Half of one phase of a 12-pole generator: it must give 7.8 V at 75 Hz from 0.49 mWb a pole, and carry 9.6 A, or 88 A for 2 s. Its coils centre at 60, 180 and 300 degrees about the stator's axis, and each lies in two lined slots 30 degrees apart, in a core 29 mm long. The slots are free from radius 46.8 to 62.9 mm and open to the bore by 2 mm. Beyond the core, other coils need radii 46.8 to 53.7, but they part at the middle of each of these coils, so that a wire can pass inward there 15.8 mm behind the core. The housing begins at radius 63.8 up to 5 mm from the core and at 63.3 further out, and 22 mm is free lengthwise. Both wire ends meet their splices at radius 42, 15.8 mm behind the core. Yearly need: 12,000.

The turns follow from the voltage: 7.8 / (4.44 x 75 x 0.00049) is close to 48, or 16 in each of three coils. I wind enamelled copper, four 0.85 mm wires in hand. Together they have 2.27 mm² and run at 4.2 A/mm². Each wire is thin enough to slip through the 2 mm slot mouth and bends easily behind it.

Beyond the core the bundles move outward into their own tier, radii 54.6 to 61.5, which leaves the inner space to the other coils. They are 11 mm deep there and reach 17.5 mm past the core. On their way out, 4.5 mm past the core, they bulge to radius 63.1, which is 0.7 mm clear of the housing.

The three coils are wound on formers without a cut, so no joint is needed between them. The wire crosses from coil to coil over the rear ends, and a tail from the first and last coil turns inward to its splice. Varnish fixes the wires after they are drawn in.

The model, in build123d:

```python
"""Outer coil group. From the group splice to the star point."""

import math
from build123d import *

STACK = 29
SLOTS = 36
TOOTH = 4.3
SLOT_START = 46
SLOT_END = 63.1
LINER, CUFF = 0.2, 2  # thickness, and overhang at each end
WEDGE_THICK = 0.8
POLES = 12
COIL_SPAN = 3  # slots
GROUP_COILS = POLES // 4
COIL_END = 17.5  # beyond the core
OUTER_TIER = (54.6, 61.5, 58.6)
BUNDLE_THICK, BUNDLE_EDGE, BUNDLE_BEND, SIDE_EDGE = 11, 1.8, 0.3, 0.5
WAIST_DEEP, WAIST_WIDE, WAIST_EDGE, WAIST_HIGH = 9, 9.6, 3.6, 2.5  # so far above the cuffs, where the tiers pass each other, the bundles are nearly round
TAIL_D = 1.7  # four wires in hand as one round, without their glass sleeve
CROSSOVER_ANGLE = 10  # from the middle of a coil to where the wire leaves it for the next
CROSSOVER_LIFT, CROSSOVER_SUNK = 1, 3  # its middle lies so far above the coil ends, in a glass sleeve that is left out
CROSSOVER_SPREAD = 5  # it runs so far outward on its way, so that those of the three phases lie side by side
STAR_DROP = 1.7
TAIL_BEND, TAIL_LONG = 1.2, 8
LEAD_TIE_R = 38.5  # splices and leads are tied between this radius and the coil ends
SPLICE_SKIN = 0.5
STAR_D = 5.2
LINK_D = 4.8
SLOT_PITCH = 360 / SLOTS
COIL_PITCH = 2 * SLOT_PITCH
GROUP_PITCH = 360 / GROUP_COILS
INNER_COILS, OUTER_COILS = ([start + way * GROUP_PITCH * k for k in range(GROUP_COILS)] for start, way in ((0, 1), (180, -1)))  # of a phase, from its lead to the star point
COIL_TOP = STACK / 2 + COIL_END


def polar(radius, angle, z=0):
    return Vector(radius * math.cos(math.radians(angle)), radius * math.sin(math.radians(angle)), z)


def slot_face(inset=0.0, start=SLOT_START):
    """A round-bottomed slot on the x axis between two parallel teeth, or what is left of it inside a lining."""
    lean = math.radians(SLOT_PITCH / 2)
    centre = (SLOT_END + TOOTH / 2) / (1 + math.sin(lean))
    near = Vector(start, (start * math.sin(lean) - TOOTH / 2 - inset) / math.cos(lean))
    far = Vector(centre, 0) + polar(SLOT_END - centre - inset, 90 + SLOT_PITCH / 2)
    with BuildSketch(mode=Mode.PRIVATE) as slot:
        with BuildLine():
            Polyline(far, near, (near.X, -near.Y), (far.X, -far.Y))
            ThreePointArc((far.X, -far.Y), (SLOT_END - inset, 0), far)
        make_face()
    return slot.face()


def coil(tier):
    """One coil about the x axis: two sides in slots, which narrow to their tier beyond the cuffs and arch over the slots between."""
    r0, r1, waist_r = tier
    cuff, knee = STACK / 2 + CUFF, COIL_TOP - BUNDLE_THICK - BUNDLE_BEND
    arch = COIL_PITCH - math.degrees(math.atan2(BUNDLE_THICK + BUNDLE_BEND, r0))  # the elbows of a tier stand back to back
    beside = COIL_PITCH - math.degrees(math.atan2(WAIST_WIDE / 2 + BUNDLE_BEND, waist_r))  # and so do its waists
    side = slot_face(LINER, SLOT_START + WEDGE_THICK)
    side = side.fillet_2d(SIDE_EDGE, side.vertices().group_by(Axis.X)[0]).rotate(Axis.Z, COIL_SPAN * SLOT_PITCH / 2)
    bottom = side.edges().filter_by(GeomType.CIRCLE).sort_by(SortBy.RADIUS)[-1]
    neck = Face(Wire([*(side.edges() - [bottom]), *(bottom.trim(n / 3, (n + 1) / 3) for n in range(3))]))  # eight edges, like the bundle
    with BuildPart() as loop:
        extrude(side, cuff)
        with BuildSketch(Plane.XY.rotated((0, 0, arch)).offset(knee), mode=Mode.PRIVATE) as bundle:
            with Locations(((r0 + r1) / 2, BUNDLE_BEND + BUNDLE_THICK / 2)):
                RectangleRounded(r1 - r0, BUNDLE_THICK, BUNDLE_EDGE)
        section = bundle.sketch.face()
        with BuildSketch(Plane.XY.rotated((0, 0, beside)).offset(cuff + WAIST_HIGH), mode=Mode.PRIVATE) as waist:
            with Locations((waist_r, 0)):
                RectangleRounded(WAIST_DEEP, WAIST_WIDE, WAIST_EDGE)
        loft([Pos(0, 0, cuff) * neck, waist.sketch.face(), section], ruled=True)
        elbow = Axis((0, 0, knee), polar(1, arch))
        revolve(section, elbow, 90)
        revolve(section.rotate(elbow, 90), Axis((0, 0, 0), (0, 0, -1)), arch)
        mirror(about=Plane.XZ)
        mirror(about=Plane.XY)
    return loop.part


def tier_middle(tier):
    return (tier[0] + tier[1]) / 2


def tail_frame(angle, way, drop, barrel):
    """Where the tail from the middle of the coil at this angle turns along the inside of the rear coil ends, so that its splice lies under the next tie.
    z runs along the tail, and x toward the core."""
    radius = (LEAD_TIE_R + SPLICE_SKIN + barrel / 2) / math.cos(math.radians(SLOT_PITCH))
    return Location(Plane(polar(radius, angle, drop - COIL_TOP), x_dir=(0, 0, 1), z_dir=polar(1, angle + way * (90 + SLOT_PITCH))))


OUTER_LINK = tail_frame(OUTER_COILS[0], -1, STAR_DROP, LINK_D)
STAR_TAIL = tail_frame(OUTER_COILS[-1], -1, STAR_DROP, STAR_D)


def tail(tier, angle, frame, *by):
    """A tail's way from within its coil, by these corners, to its end in the splice."""
    points = [*by, frame.position, (frame * Pos(0, 0, TAIL_LONG)).position]
    with BuildLine() as way:
        FilletPolyline(polar(tier_middle(tier), angle, points[0].Z), *points, radius=TAIL_BEND)
    return way.wire()


def crossover(tier, pair):
    """The wire's way over the rear coil ends between the coils at a pair of angles."""
    after, before = sorted(pair)
    r0, middle, r1 = (tier_middle(tier) + side * CROSSOVER_SPREAD / 2 for side in (-1, 0, 1))
    over, sunk = -COIL_TOP - CROSSOVER_LIFT, CROSSOVER_SUNK - COIL_TOP
    with BuildLine() as way:
        run = ThreePointArc(polar(r0, before - CROSSOVER_ANGLE, over), polar(middle, (before + after) / 2, over), polar(r1, after + CROSSOVER_ANGLE, over))
        TangentArc(run @ 0, polar(r0, before - CROSSOVER_ANGLE / 2, sunk), tangent=-(run % 0))
        TangentArc(run @ 1, polar(r1, after + CROSSOVER_ANGLE / 2, sunk), tangent=run % 1)
    return way.wire()


tier = OUTER_TIER
angles = OUTER_COILS
tails = [tail(OUTER_TIER, OUTER_COILS[0], OUTER_LINK), tail(OUTER_TIER, OUTER_COILS[-1], STAR_TAIL)]

loop, paths = coil(tier), [*tails, *(crossover(tier, pair) for pair in zip(angles, angles[1:]))]
with BuildPart() as wires:
    for path in paths:
        with BuildSketch(Plane(path @ 0, z_dir=path % 0)):
            Circle(TAIL_D / 2)
        sweep(path=path, clean=False)
with BuildPart() as group:
    add([wires.part, *[Rot(0, 0, angle) * loop for angle in angles]], clean=False)

result = group.part
```
